- Drives a toothed belt from a servo motor in a robot's forearm.
- Datum: the motor's mounting face, mm.
- Shaft: 19 across, ends at 40, with a 6 mm key.
- Belt: HTD 5M, 9 wide, 400 long, with its middle at 51. The driven pulley has 40 teeth, stands 100 away, and has a flange on the side away from the motor.
- Ratio 1:1.
- Motor: 2.4 Nm, up to 5,000 rpm, often reversing.
- The motor goes in with the pulley fitted, through a hole of 76. The belt is slipped on from the far side.
- 300 a year.

The middle of the belt runs 11 mm beyond the end of the shaft, so the pulley needs a long hub that reaches back over it. The part is 48 long and grips the shaft over its last 31 mm.

For 1:1 it has 40 teeth and a rim of 62.5. The belt's pull is only 2.4 Nm / 0.032 m = 75 N, so 6061-T6 is strong enough, and it adds little inertia at each reversal. The piece is turned, grooved and broached. Grooves that end square against a solid flange leave a hob or milling cutter no way out. So the flange is a separate ring of the same alloy, 68 outside, 56 inside and 2 thick, pressed onto a seat of 56 behind the rim once the grooves are cut; their floor lies at 58.3, so the cutter clears the seat. The seat is 3 long, and the 1 mm that stands out behind the ring is staked over it. The model shows the ring in place, as one solid with the pulley.

The toothed rim is 12 wide for the 9 mm belt. It has one flange, 68 across, on the motor's side. The driven pulley's flange guards the other edge, and the belt can slip on from the open end. At 68 the flange still passes the 76 hole. The hub is 40 across, with an M5 thread over the keyway 8 from its end, so a set screw presses on the key.

The model, in build123d:

```python
"""Long pulley. z = 0 is the rim's open end, 57 from the motor's mounting face, and z runs back toward the motor."""

import math
from collections import namedtuple
from build123d import *

Holes = namedtuple("Holes", "side level spots d depth kind", defaults=["plain"])
Turned = namedtuple("Turned", "start outside inside chamfer", defaults=[(), 0.5])
Motor = namedtuple("Motor", "flange pilot circle screw shaft reach length lip")
PITCH = {3: 0.5, 4: 0.7, 5: 0.8, 6: 1, 8: 1.25, 10: 1.5, 12: 1.75, 14: 1.5, 16: 2, 25: 1.5, 32: 1.5}
KEYS = {12: (4, 1.8), 14: (5, 2.3), 19: (6, 2.8), 28: (8, 3.3)}  # DIN 6885: width, and depth in the hub
BELT_MOTOR = Motor(80, 70, 90, 6, 19, 40, 170, 8)
BELT_PITCH = 5
BELT_LINE = 0.57
GROOVE_W, GROOVE_DEPTH, PULLEY_W = 3.1, 2.1, 12
CASE_TEETH, WRIST_TEETH = 40, 30
CASE_PULLEY_D, WRIST_PULLEY_D = (round(teeth * BELT_PITCH / math.pi - 2 * BELT_LINE, 1) for teeth in (CASE_TEETH, WRIST_TEETH))
A5_BELT_X = 201
A4_BELT_X = 220
PULLEY_HUB_X = 184
FLANGE_SEAT_D = 56  # lies under the grooves' floor, so that their cutter can run out
# The flange of 68 is a ring, pressed on after grooving, with the seat's last 1 mm staked over it. It is drawn in place, as one with the pulley
LONG_PULLEY, SHORT_PULLEY = (Turned(0, ((CASE_PULLEY_D, PULLEY_W), (68, 14), (FLANGE_SEAT_D, 15), (40, end)), ((BELT_MOTOR.shaft, end),))
                             for end in (x + PULLEY_W - PULLEY_HUB_X for x in (A4_BELT_X, A5_BELT_X)))
LONG_PULLEY_THREAD, SHORT_PULLEY_THREAD = (Holes("+x", 20, ((0, size.inside[0][1] - 8),), 5, 8, "through") for size in (LONG_PULLEY, SHORT_PULLEY))
CUT = Mode.SUBTRACT
AXES = {"x": Vector(1, 0, 0), "y": Vector(0, 1, 0), "z": Vector(0, 0, 1)}
FAR = 2000


def way(side):
    return AXES[side[1]] * (1 if side[0] == "+" else -1)


def point(axis, level, u, v):
    return Vector({"x": (level, u, v), "y": (u, level, v), "z": (u, v, level)}[axis])


def plane(axis, level):
    return {"x": Plane.YZ.offset(level), "y": Plane.XZ.offset(-level), "z": Plane.XY.offset(level)}[axis]


def facing(side, level, at=(0, 0)):
    """The place on a face, with z out of it."""
    return Plane(point(side[1], level, *at), x_dir=AXES["y" if side[1] == "x" else "x"], z_dir=way(side)).location


def mouths(holes, rise=0):
    return [facing(holes.side, holes.level, at) * Pos(0, 0, rise) for at in holes.spots]


def outline(points, radii=0):
    """A polygon with one radius at all corners, or one for each."""
    radii = radii if isinstance(radii, (tuple, list)) else [radii] * len(points)
    clockwise = sum(a[0] * b[1] - a[1] * b[0] for a, b in zip(points, [*points[1:], points[0]])) < 0
    with BuildSketch() as sketch:
        Polygon(*(points[::-1] if clockwise else points), align=None)
        for corner, r in zip(points, radii):
            if r:
                fillet(sketch.vertices().sort_by_distance((*corner, 0))[0], r)
    return sketch.sketch


def panel(u0, u1, v0, v1, r=0, grow=0):
    return outline([(u0 - grow, v0 - grow), (u1 + grow, v0 - grow), (u1 + grow, v1 + grow), (u0 - grow, v1 + grow)], r)


def prism(sketch, axis, a, b, mode=Mode.ADD, at=Location()):
    extrude(at * (plane(axis, min(a, b)) * sketch), abs(b - a), dir=(at * Pos(AXES[axis])).position - at.position, mode=mode)


def spin(points, at=Location(), mode=Mode.ADD, radii=0):
    """Revolves (radius, height) points about the z axis of a place."""
    revolve(at * (Plane.XZ * outline(points, radii)), Axis.Z.located(at), mode=mode)


def tap_drill(d):
    return round(d - PITCH[d] + 0.01, 1)


def drill(*patterns, at=Location()):
    for h in patterns:
        with Locations(*[at * mouth for mouth in mouths(h)]):
            Cylinder(h.d / 2, h.depth, align=(Align.CENTER, Align.CENTER, Align.MAX), mode=CUT)
            if h.kind == "blind":
                Cylinder(tap_drill(h.d) / 2, h.depth + 2 * PITCH[h.d], align=(Align.CENTER, Align.CENTER, Align.MAX), mode=CUT)


def contour(start, steps, edge, inside=False):
    """(radius, z) along stepped diameters, with a chamfer on each edge that stands out."""
    sign, points = (-1 if inside else 1), []
    for k, (d, to) in enumerate(steps):
        r, begin = d / 2, steps[k - 1][1] if k else start
        for z, other, along in ((begin, k - 1, 1), (to, k + 1, -1)):
            rise = sign * (r - steps[other][0] / 2) if 0 <= other < len(steps) else FAR
            c = min(edge, rise, (to - begin) / 4) if d and rise > 0 else 0
            points += [(r - sign * c, z), (r, z + along * c)][::along]
    return [p for k, p in enumerate(points) if not k or math.dist(p, points[k - 1]) > 1e-6]


def contours(size):
    hollow = size.inside or ((0, size.outside[-1][1]),)
    return contour(size.start, size.outside, size.chamfer), contour(size.start, hollow, size.chamfer, inside=True)


def turn(size):
    outside, inside = contours(size)
    spin(outside + inside[::-1])


def keyway(d, z0=-FAR, z1=FAR):
    width, depth = KEYS[d]
    prism(panel(0, d / 2 + depth, -width / 2, width / 2), "z", z0, z1, CUT)


def pulley(size, teeth, d, *patterns, keyed=0):
    with BuildSketch() as grooves:
        with PolarLocations(d / 2, teeth):
            SlotOverall(2 * GROOVE_DEPTH, GROOVE_W)
    with BuildPart() as part:
        turn(size)
        prism(grooves.sketch, "z", 0, PULLEY_W, CUT)
        if keyed:
            keyway(keyed)
        drill(*patterns)
    return part.part


result = pulley(LONG_PULLEY, CASE_TEETH, CASE_PULLEY_D, LONG_PULLEY_THREAD, keyed=BELT_MOTOR.shaft)
```
